The head tilts ±125° in a robot's wrist fork, 180 mm wide inside, and carries the last reducer with 165 kg, whose centre lies 215 mm ahead of the tilt axis. From the point where tilt axis and forearm line cross, the tilt reducer's 136 mm output sits on one side, its face 80 mm out, with twelve M10 screws on a 104 mm circle and a 17 mm shaft through it; on the other side the head turns on a fixed 100 mm trunnion, by a 100 × 125 × 13 bearing and a 12 mm wide seal; 135 mm ahead the last reducer bolts on, with a 122 mm spigot 18 long and twelve M8 on 146 mm. Two meshing mitre gears, 80 mm in pitch diameter, run in grease inside, the tilt drive peaks at 2,400 N m, mass here costs payload, and 60 are needed a year. The fork's cast neck is a round of 106 mm, parallel to the tilt axis and 160 mm behind it.

The head is a hollow tee: a barrel along the tilt axis and a short neck forward that flares to 172 mm for the last reducer. Its inside is the grease room for the mitre gears. A hollow shape like this, 60 a year, suits a sand casting with cores. A356 keeps the end of the arm light, in temper T6 for strength.

The barrel spans 84 mm to one side and 86 to the other, which leaves 6 and 4 mm in the fork. On the drive side a thick web takes the reducer. At 2,400 N m each of its twelve screws has to hold 2,400 / (12 × 0.052) = 3.8 kN by friction. Threads are two diameters deep, because aluminium strips sooner than steel.

On the other side one 125 mm bore, 25 mm deep, holds bearing and seal together. The three faces carry 3 mm of stock and are milled. O-ring recesses at both reducers keep the grease in.

A plain flare would pass the fork's neck by only 1.4 mm at 125° of tilt, and two raw sand castings can be further off than that. So a hollow is milled into the flare's back edge, above and below, with a radius of 56 mm about the neck's axis as it lies at each end of the tilt. That takes off 1.6 mm at most, between the screws, and leaves 3 mm.

The part in CadQuery (millimetres):

```python
"""Wrist head."""

import math
import cadquery as cq

LEAD_IN = 0.8  # chamfer at the mouth of a bore
HEAD_R = 72
HEAD_SIDES = (-84, 86)
HEAD_X = 135
PRESS = 0.02
PITCHES = {8: 1.25, 10: 1.5}

# The cycloidal reducers that the head carries; screws: circle, count, thread
PITCH_CARRIER, PITCH_CARRIER_SCREWS = 136, (104, 12, 10)
SPIN_SPIGOT, SPIN_CASE_SCREWS = (122, 18), (146, 12, 8)  # spigot: diameter, length
RECESS = 4  # of a carrier in the link that it drives

# Planes for half sections (radius, place along the axis)
ALONG_X = cq.Plane(origin=(0, 0, 0), xDir=(0, 1, 0), normal=(0, 0, -1))
ALONG_Y = cq.Plane.named("XY")
ALONG_Z = cq.Plane.named("XZ")


def polar(r, angle):
    return r * math.cos(math.radians(angle)), r * math.sin(math.radians(angle))


def turn(profile, plane):
    """Revolves a half section (radius, height) about the plane's y; a third figure rounds that corner."""
    points = [p[:2] for p in profile]
    sketch = cq.Sketch().polygon(points + points[:1])
    for u, v, radius in (p for p in profile if len(p) == 3):
        sketch = sketch.reset().vertices(cq.selectors.NearestToPointSelector((u, v, 0))).fillet(radius)
    return cq.Workplane(plane).placeSketch(sketch.reset()).revolve(360, (0, 0, 0), (0, 1, 0))


def bore(d, depth, level, plane):
    """A bore sunk into the face at that level, with its lead-in."""
    out = math.copysign(1, level)
    return turn([(0, level + out), (d / 2 + LEAD_IN + 1, level + out), (d / 2, level - out * LEAD_IN),
                 (d / 2, level - out * depth), (0, level - out * depth)], plane)


def tapped(face, d, count, m, depth):
    """Blind tapped holes on a bolt circle that straddles the axes."""
    pitch = PITCHES[m]
    pilot = round(m - pitch + 0.01, 1)
    drilled_to = depth + 3 * pitch
    hole = turn([(0, 1), (m / 2, 1), (m / 2, -depth), (pilot / 2, -depth), (pilot / 2, -drilled_to),
                 (0, -drilled_to - 0.3 * pilot)], ALONG_Z).val()
    return face.polarArray(d / 2, 180 / count, 360, count).eachpoint(lambda loc: hole.moved(loc), True)


def cord(d):
    return 2 if d < 200 else 3


def gland(d, floor=0):
    """The recess in which a flange squeezes an O-ring of that bore by a fifth: round a spigot, or in a floor, where the ring lies against its wall."""
    return d + (2 if floor else 2.7) * cord(d), floor + 0.8 * cord(d)


PITCH_RING = 50
HEAD_BEARING = (100, 125, 13)
HEAD_SEAL = (*HEAD_BEARING[:2], 12)
MITRE_ROOM = 90
CROSS_X, NECK_R = -160, 53  # the fork's cast neck: place of its axis behind the tilt axis, radius
TILT, NECK_GAP = 125, 3  # to each side; room for the neck, which stays as cast
HEAD_BEARING_Y, HEAD_ROOM = HEAD_SIDES[1] - HEAD_SEAL[2] - HEAD_BEARING[2], 116

near, far = HEAD_SIDES
barrel_r = HEAD_R + 2.5
head = turn([(0, near), (barrel_r, near), (barrel_r, far), (0, far)], ALONG_Y)
head = head.union(turn([(0, 0), (HEAD_R, 0), (HEAD_R, 102, 20), (86, 122, 8), (86, HEAD_X), (0, HEAD_X)], ALONG_X))

# Cast hollows
head = head.cut(turn([(0, -47), (HEAD_ROOM / 2, -47, 10), (HEAD_ROOM / 2, 100), (0, 100)], ALONG_Y))
head = head.cut(turn([(0, 0), (44, 0), (44, 50), (56, 70, 10), (56, 100, 6), (MITRE_ROOM / 2 - 1, 106),
                      (MITRE_ROOM / 2 - 1, 150), (0, 150)], ALONG_X))

# Seats of the pitch carrier, the bearing and the spin reducer
head = head.cut(bore(PITCH_CARRIER, RECESS, near, ALONG_Y))
head = head.cut(bore(*gland(PITCH_RING, RECESS), near, ALONG_Y))
# The K6 seat of an outer ring; a tighter one would close the raceway, so retaining compound holds the ring
head = head.cut(bore(HEAD_BEARING[1] - PRESS / 2, far - HEAD_BEARING_Y, far, ALONG_Y))
head = head.cut(bore(*gland(SPIN_SPIGOT[0]), HEAD_X, ALONG_X))
head = head.cut(bore(SPIN_SPIGOT[0], SPIN_SPIGOT[1] + 2, HEAD_X, ALONG_X))

# Hollows in the flare's back edge, about the neck's axis as it lies at each end of the tilt
head = head.cut(
    cq.Workplane("XZ")
    .pushPoints([polar(CROSS_X, end) for end in (-TILT, TILT)])
    .circle(NECK_R + NECK_GAP)
    .extrude(far, both=True)
)

# Screw holes and the shaft's passage
carrier_face = cq.Workplane("XZ", origin=(0, near + RECESS, 0))
spin_face = cq.Workplane("YZ", origin=(HEAD_X, 0, 0))
head = head.cut(tapped(carrier_face, *PITCH_CARRIER_SCREWS, 20))
head = head.cut(cq.Workplane("XZ", origin=(0, near, 0)).circle(25 / 2).extrude(-39))
head = head.cut(tapped(spin_face, *SPIN_CASE_SCREWS, 16))

result = head
```
